- Joins a spindle to the vacuum pad that carries a wafer, and keeps bearing particles away from the wafer.
- Datum: spindle axis, table at z 0.
- Shaft: 26 mm flange with its top at z 49, an 11 mm pilot above it, three M2.5 threads on an 18.6 mm circle.
- Pad: 49 mm across, seated at z 52, held by four M2.5 screws on a 37 mm circle, 45° from the first shaft screw.
- Still housing inside: 38 mm across up to z 45.4, a step 58 mm across up to z 27.5, a flange face at z 24.
- Outside, a robot fork 75 mm wide inside must pass.
- Peak torque 0.66 N m, 120 rpm. Static must drain from pad to shaft.
- 200 a year.

This piece is a cap over the bearings. Its skirt comes down round the housing's 58 mm step with 0.5 mm of gap a side, and stops 0.6 mm above the flange. Particles would have to climb through that bend to get out.

The outside is 66 mm at the foot, which leaves the fork 4.5 mm a side, and tapers to 47 mm at the pad. Inside, the ceiling lies at z 46, 0.6 mm over the housing.

I turn it from 303 and polish it. Bare steel conducts the charge; an anodised cone would insulate. The 11 mm pilot and the seat at z 49 are cut in one holding, so the cone runs true on the shaft. Three countersunk screws share 0.66 / 0.0093 = 71 N at peak torque. The pad's four threads run through the full 6 mm of the top.

The part in build123d (millimetres):

```python
"""Hub cone."""

import math
from build123d import *

PITCH = {2: 0.4, 2.5: 0.45, 3: 0.5, 4: 0.7, 5: 0.8}
TAP_DRILL = {2: 1.6, 2.5: 2.05, 3: 2.5, 4: 3.3, 5: 4.2}
CLEAR = {2: 2.4, 2.5: 2.9, 3: 3.4, 4: 4.5}
CSK = {2: 4.6, 2.5: 5.7}
RUN_OUT = 3                                    # pitches drilled past a blind thread
SKIRT_STEP_D = 58
SHAFT_FLANGE_D = 26
SHAFT_FLANGE_Z = (46, 49)
PILOT_D = 11
HUB_FOOT_D, HUB_TOP_D, HUB_Z = 66, 47, (24.6, 28, 52)   # skirt, foot of the cone, top
HUB_GAP, HUB_ROOM_D, HUB_PCD = 0.5, 44, 18.6
PAD_PCD = 37
UP = (Align.CENTER, Align.CENTER, Align.MIN)
PZ = (0, 0, 1)
NZ = (0, 0, -1)


def polar(r, angle):
    return r * math.cos(math.radians(angle)), r * math.sin(math.radians(angle))


def ring(pcd, count, start=0):
    return [polar(pcd / 2, start + 360 * k / count) for k in range(count)]


def level(points, z, about=(0, 0)):
    return [(about[0] + x, about[1] + y, z) for x, y in points]


def at(point, way=PZ):
    return Plane(point, z_dir=way).location


def drill(points, way, d, depth, sink=0):
    """Holes from points along way; sink is the diameter of a 90 degree countersink."""
    with Locations(*[at(p, way) for p in points]):
        Cylinder(d / 2, depth, align=UP, mode=Mode.SUBTRACT)
        if sink:
            Cone(sink / 2, d / 2, (sink - d) / 2, align=UP, mode=Mode.SUBTRACT)


def tap(points, way, m, depth, blind=True):
    drill(points, way, m, depth)
    if blind:
        drill(points, way, TAP_DRILL[m], depth + RUN_OUT * PITCH[m])


def chamfered(profile):
    """The corners (r, z) of a turned profile; a third number chamfers that corner."""
    corners = []
    for k, (r, z, *size) in enumerate(profile):
        for other in (profile[k - 1], profile[(k + 1) % len(profile)]) if size else ():
            share = size[0] / math.dist((r, z), other[:2])
            corners.append((r + (other[0] - r) * share, z + (other[1] - z) * share))
        if not size:
            corners.append((r, z))
    return corners


def turned(profile, mode=Mode.ADD):
    with BuildSketch(Plane.XZ) as section:
        with BuildLine():
            Polyline(*chamfered(profile), close=True)
        make_face()
    revolve(section.sketch, Axis.Z, mode=mode)


HUB = [(SKIRT_STEP_D / 2 + HUB_GAP, HUB_Z[0], 0.5), (HUB_FOOT_D / 2, HUB_Z[0], 0.3), (HUB_FOOT_D / 2, HUB_Z[1]), (HUB_TOP_D / 2, HUB_Z[2]),
       (PILOT_D / 2, HUB_Z[2]), (PILOT_D / 2, SHAFT_FLANGE_Z[1], 0.5), (SHAFT_FLANGE_D / 2 + 0.6, SHAFT_FLANGE_Z[1]), (SHAFT_FLANGE_D / 2 + 0.6, SHAFT_FLANGE_Z[0], 0.5),
       (HUB_ROOM_D / 2, SHAFT_FLANGE_Z[0]), (SKIRT_STEP_D / 2 + HUB_GAP, HUB_Z[1] + HUB_GAP)]
HUB_SCREWS = ring(HUB_PCD, 3)
PAD_SCREWS = ring(PAD_PCD, 4, 45)

with BuildPart() as hub:
    turned(HUB)
    drill(level(HUB_SCREWS, HUB_Z[2]), NZ, CLEAR[2.5], HUB_Z[2] - SHAFT_FLANGE_Z[1], CSK[2.5])
    tap(level(PAD_SCREWS, HUB_Z[2]), NZ, 2.5, HUB_Z[2] - SHAFT_FLANGE_Z[0], blind=False)

result = hub.part
```
